When a tiny jumping robot tumbles, air drag at its tail has to turn it feet down. This piece provides that drag on the left side; a mirrored one serves the right.

Datum: the tail's centreline, level with its rear corners; x rearward, y to the left as one looks rearward, z up from the plate's upper face.

- The tail is a thin springy plate. Its left edge runs from y = 3.6 at x = -5 to y = 4.8 at x = 0, then cuts in to y = 2.0 at x = 0.9. The flap joins its upper face.
- Keep clear of an actuator and its end fitting within 1.2 mm of the centreline.
- Room: to y = 11 and x = 14.
- At least 40 mm² behind the plate, to work at about 3 m/s.
- At most 6 mg with whatever holds it on.
- It must keep its shape through hard landings.
- 20 a year, made with plain machines.

Six milligrams for more than 40 mm² means a very thin film. PET of 0.075 mm gives 50 mm² × 0.075 × 1.38 = 5.2 mg and leaves a little for glue. About 41 mm² of it stands in the air.

A film this thin flops if it is flat, so I crease it. Two creases run from the corners of the root and nearly meet at the tip, and the wings on either side rise by 16°. That shallow V stiffens the flap along its length. Because the creases start at the rear end of the root, the whole root stays flat for gluing.

The root is a tongue that reaches 5 mm forward along the plate's edge, 0.5 mm wide at its front and 2.8 mm at the corners. Its inner edge stays 1.7 mm or more from the centreline, clear of the actuator. The flap spreads to y = 9.2 in the flat and reaches x = 8.9. The laser cuts the outline.

CAD program (FreeCAD, mm):

```python
"""Left flap."""

import math
import FreeCAD as App
import Part
from FreeCAD import Vector

TOOTH_GAP = 0.1  # taken off HEAD_HALF, gives the tail plate's half width at HEAD_L
HEAD_L = 6.7
HEAD_HALF = 2.0  # half the width of the robot's head, which carries the tail plate
BEAM_L, BEAM_HALF = 19.1, 4.8  # the tail plate, to its rear corners; lengths count from the robot's leg hinge
TAIL_HALF = 2.0
FLAP_T = 0.075  # the pair weighs 12 mg with its glue
FLAP_ROOT, FLAP_ROOT_W = 5.0, 0.5
FLAP_INNER, FLAP_KEEL, FLAP_OUTER = (8.9, 1.7), (7.8, 5.4), (7.0, 9.2)
FLAP_VEE = 16  # each wing rises from the keel
CREASE_R, CREASE_GAP = 0.2, 0.3


def sin(degrees):
    return math.sin(math.radians(degrees))


def cos(degrees):
    return math.cos(math.radians(degrees))


def allowance(angle, radius, thickness):
    """The flat length that a bend takes up."""
    return math.radians(abs(angle)) * (radius + thickness / 2)


def rolled(strip, thickness, angle, radius):
    """A flat strip that starts at y = 0, rolled about an axis along x."""
    reach = radius + thickness  # from the underside to the axis
    width = allowance(angle, radius, thickness)
    sections = []
    for y, a in ((0, 0), (width, angle)):
        xs = [v.X for v in strip.Vertexes if abs(v.Y - y) < width / 2]
        low, high = min(xs), max(xs)
        corners = [(low, radius / 2), (high, radius / 2), (high, 2 * radius), (low, 2 * radius)]
        points = [Vector(x, r * sin(a), reach - r * cos(a)) for x, r in corners]
        sections.append(Part.makePolygon(points + points[:1]))
    wedge = Part.makeLoft(sections, True, True)
    span = strip.BoundBox
    base, along = Vector(span.XMin - 1, 0, reach), Vector(1, 0, 0)
    outside = Part.makeCylinder(reach, span.XLength + 2, base, along)
    inside = Part.makeCylinder(radius, span.XLength + 2, base, along)
    return wedge.common(outside).cut(inside).Solids[0]


def bend(sheet, thickness, start, end, angle, radius):
    """A sketched bend: what lies left of the line from start to end turns up by angle."""
    line, width = Vector(*end) - Vector(*start), allowance(angle, radius, thickness)
    turn = App.Rotation(Vector(0, 0, 1), math.degrees(math.atan2(line.y, line.x)))
    frame = App.Placement(Vector(*start), turn) * App.Placement(Vector(0, -width / 2, 0), App.Rotation())
    sheet = sheet.transformed(frame.inverse().toMatrix())
    zone = Part.makeBox(line.Length, width, 3 * thickness, Vector(0, 0, -thickness))
    fixed, flange = sorted(sheet.cut(zone).Solids, key=lambda s: s.CenterOfMass.y)
    strip = rolled(sheet.common(zone), thickness, angle, radius)
    flange = flange.translated(Vector(0, -width, 0))
    flange = flange.rotated(Vector(0, 0, radius + thickness), Vector(1, 0, 0), angle)
    return fixed.fuse([strip, flange], 1e-4).Solids[0].transformed(frame.toMatrix())


HEAD_SIDE = HEAD_HALF - TOOTH_GAP


def beam_half(length):
    return HEAD_SIDE + (BEAM_HALF - HEAD_SIDE) * (length - HEAD_L) / (BEAM_L - HEAD_L)


def flap_blank(side):
    root = beam_half(BEAM_L - FLAP_ROOT)
    outline = [(-FLAP_ROOT, root), (-FLAP_ROOT, root - FLAP_ROOT_W), (0, TAIL_HALF), FLAP_INNER, FLAP_KEEL, FLAP_OUTER, (0, BEAM_HALF)]
    points = [Vector(x, side * y, 0) for x, y in outline][::side]
    return Part.Face(Part.makePolygon(points + points[:1]))


def flap_bends(side):
    """Two creases that run together toward the tip make the V."""
    tip_x, tip_y = FLAP_KEEL[0] + CREASE_GAP, FLAP_KEEL[1]
    inner, outer = (0, TAIL_HALF - CREASE_GAP / 2), (0, BEAM_HALF + CREASE_GAP / 2)
    lines = [((tip_x, tip_y - CREASE_GAP / 2), inner), (outer, (tip_x, tip_y + CREASE_GAP / 2))]
    return [(*[(x, side * y, 0) for x, y in line][::side], FLAP_VEE, CREASE_R) for line in lines]


blank = flap_blank(1)
thickness = FLAP_T
bends = flap_bends(1)

piece = blank.extrude(Vector(0, 0, thickness))
for fold in bends:
    piece = bend(piece, thickness, *fold)

result = piece
Part.show(result)
```
